At the stern of a pump vehicle, two discharge pipes end in hose couplings. This part closes the opening round them and holds both pipe ends, and must come off so that the pipes can be drawn out.

Datum: the vehicle's middle, z from the ground. The stern is flat and upright here. Its opening is 600 wide and reaches from the bottom edge at z 180 up to z 452. Tapped M8 bars lie behind it at x ±318, with holes at z 200, 314 and 428. Nothing may hang below z 170.

The pipes are 206 mm in diameter, at x ±145, z 315. Each has a 256 mm flange outside, with a weld bead up to 4 mm high behind it. Six M8 screws on a 236 mm circle, the first 30° from level, go from inside through the flange into the coupling.

Each port may pull with 5.5 kN. Hoses are dragged over it. 80 a year.

Both pipes must keep their spacing and come off together, so one flat plate carries them. It is 12 mm S355, laser-cut and powder-coated, 664 × 288 mm. It covers the opening by 32 mm at each side and 16 mm above, and stops level with the hull at z 180.

The pipe holes are 217, which is 5.5 mm more than the pipe all round. The weld bead sits in that gap and takes up to 4 mm of it, and the 9 mm screw holes let the flange shift by up to 1 mm. That leaves 0.5 mm, so the flange lies flat on the plate; in a 214 mm hole a full bead would already fill the gap. Between the pipe hole and each 9 mm screw hole 5 mm of steel remains; flange and coupling clamp that ring from outside.

Six M8 screws hold the plate to the bars. With both ports pulling, 11 kN / 6 = 1.8 kN each, which an M8 takes easily. The same pull sets the plate's thickness: its screws sit 173 mm outside the pipes' middles, so between the pipes it bends with 5.5 kN × 173 mm = 952 N m. Over 288 × 6 mm that would be 551 MPa, and even S355 yields at 355; over 288 × 12 mm it is 138 MPa. At the inner coupling screws the holes leave 197 mm of the 288, and the stress there is 201 MPa. Across the pipes' middles they leave only 53 mm, which alone would see 748 MPa; there the flange and the coupling, screwed on all round, must carry the bending past the hole. S235 yields at 235, which is too near, so the plate is S355. The screws into the bars are M8 × 25 and those into the couplings M8 × 35. The pipes' designer is asked to make the pipes 6 mm longer than for a 6 mm plate. How far the plate bows between its two rows of screws should be measured on the first one.

The part in build123d (millimetres):

```python
"""Port surround: x across from the vehicle's middle, y up from the plate's lower edge (180 above the ground), z outward from the stern."""

import math
from functools import cache
from build123d import *

BELLY = 180
M8_HOLE = 9
PORT_X, PORT_Z, PORT_PLATE, PORT_T, PORT_SCREW_X, PORT_SCREW_Z = 145, 315, (664, 288), 12, 318, (200, 314, 428)
COUPLING_CIRCLE = 236
COUPLING_BOLTS = 6
WELD_HOLE = 217  # clears the pipe's weld bead, however the flange sits on its screws
CUT = Mode.SUBTRACT
SIDES = (-1, 1)


def circles(points, d, plane=Plane.XY):
    with BuildSketch(plane) as sketch:
        with Locations(*points):
            Circle(d / 2)
    return sketch.sketch


def window(centre, size, radius, plane=Plane.XY):
    with BuildSketch(plane) as sketch:
        with Locations(centre):
            RectangleRounded(*size, radius)
    return sketch.sketch


def pierce(sketch, depth=6):
    """Cuts a sketch through the sheet that it lies on."""
    normal = sketch.faces()[0].normal_at()
    extrude(sketch.moved(Location(-normal * depth)), amount=2 * depth, dir=normal, clean=False, mode=CUT)


def bolt_circle(d, count, start=0):
    return [(d / 2 * math.cos(a), d / 2 * math.sin(a)) for a in (math.radians(start + 360 * k / count) for k in range(count))]


PORT_SCREWS = [(s * PORT_SCREW_X, z - BELLY) for s in SIDES for z in PORT_SCREW_Z]
COUPLING_BOLT_HOLES = bolt_circle(COUPLING_CIRCLE, COUPLING_BOLTS, 30)


@cache
def make_port_surround():  # S355: the ports' pull bends it between its two rows of screws
    with BuildPart() as part:
        extrude(window((0, PORT_PLATE[1] / 2), PORT_PLATE, 4), amount=PORT_T)
        for s in SIDES:
            with BuildSketch():
                with Locations((s * PORT_X, PORT_Z - BELLY)):
                    Circle(WELD_HOLE / 2)
                    with Locations(*COUPLING_BOLT_HOLES):
                        Circle(M8_HOLE / 2)
            extrude(amount=PORT_T, mode=CUT)
        pierce(circles(PORT_SCREWS, M8_HOLE), PORT_T)
    return part.part


result = make_port_surround()
```
